- Carries the turn of a stepper motor to a pump rotor. The rotor pulls straight off toward the front for cleaning and goes back on without access to the motor.
- Distances run forward from the motor's mounting face.
- Motor shaft: 6.35 mm, ending at 21 mm, with a flat 2.7 mm from the axis between 6 and 21 mm. The motor's pilot stands 1.6 mm high.
- Rotor: a stainless steel tang 5 mm thick on a 15 mm shaft, from its tip at 24 mm to its root at 34 mm. Pins centre it before it arrives.
- Room: 24 mm across up to 28 mm, then 21.5 mm.
- Torque: 0.33 N m in use at up to 100 rpm, 0.8 N m if the rotor jams.
- Reversing may lose 2° of turn.
- Water or ethanol may reach it while the rotor is off.
- 2,000 are needed each year.

The rotor must come away by a straight pull, so I use an open slot on the rotor's side and a set screw on the motor's. Brass turns fast, doesn't rust, and is unlikely to seize on a stainless tang.

- **Body:** 20 mm across and 29 mm long, from 4 to 33 mm. It clears the 21.5 mm room by 0.75 mm all round.
- **Slot:** 5.2 mm wide and 10 mm deep. The tang enters 9 mm and stops 1 mm short of the floor, so it never pushes on the motor shaft. Its edges lie 7.07 mm from the axis, so reversing loses 0.2 / 7.07 rad = 1.6°.
- **Mouth:** 1 mm chamfers lead the tang in.
- **Load:** a jam puts 800 / 14.1 = 57 N on each edge of the tang, against prongs some 7 mm thick.
- **Motor end:** a 6.37 mm bore slides on the shaft. An M4 screw, 8 mm from the end, bears on the flat.

The part in FreeCAD (millimetres):

```python
"""Coupling. z runs forward along the axis, and the motor's mounting face lies at z = -54."""

import FreeCAD as App
import Part
from FreeCAD import Vector

LEAD_IN = 1
COUPLING_D, COUPLING_Z, COUPLING_SLOT, SET_SCREW_Z = 20, (-50, -21), (5.2, 10), -42
MOTOR_SHAFT = 6.35


def turned(points):
    """A round piece from its outline of (diameter, z)."""
    corners = [Vector(d / 2, 0, z) for d, z in points]
    face = Part.Face(Part.makePolygon(corners + corners[:1]))
    return face.revolve(Vector(0, 0, 0), Vector(0, 0, 1), 360)


(z0, z1), d = COUPLING_Z, COUPLING_D
coupling = turned([(MOTOR_SHAFT + 0.02, z0), (d - 1, z0), (d, z0 + 0.5), (d, z1 - 0.5), (d - 1, z1), (MOTOR_SHAFT + 0.02, z1)])

width, depth = COUPLING_SLOT
slot = Part.makeBox(d + 2, width, depth, Vector(-(d + 2) / 2, -width / 2, z1 - depth))
coupling = coupling.cut(slot)

mouth = width / 2 + LEAD_IN
lead_in = Part.Face(Part.makePolygon([
    Vector(-d, -mouth, z1),
    Vector(-d, 0, z1 - mouth),
    Vector(-d, mouth, z1),
    Vector(-d, -mouth, z1),
])).extrude(Vector(2 * d, 0, 0))
coupling = coupling.cut(lead_in)

set_screw = Part.makeCylinder(4 / 2, d, Vector(0, 0, SET_SCREW_Z), Vector(1, 0, 0))  # tapped M4
coupling = coupling.cut(set_screw)

result = coupling.removeSplitter()
Part.show(result)
```
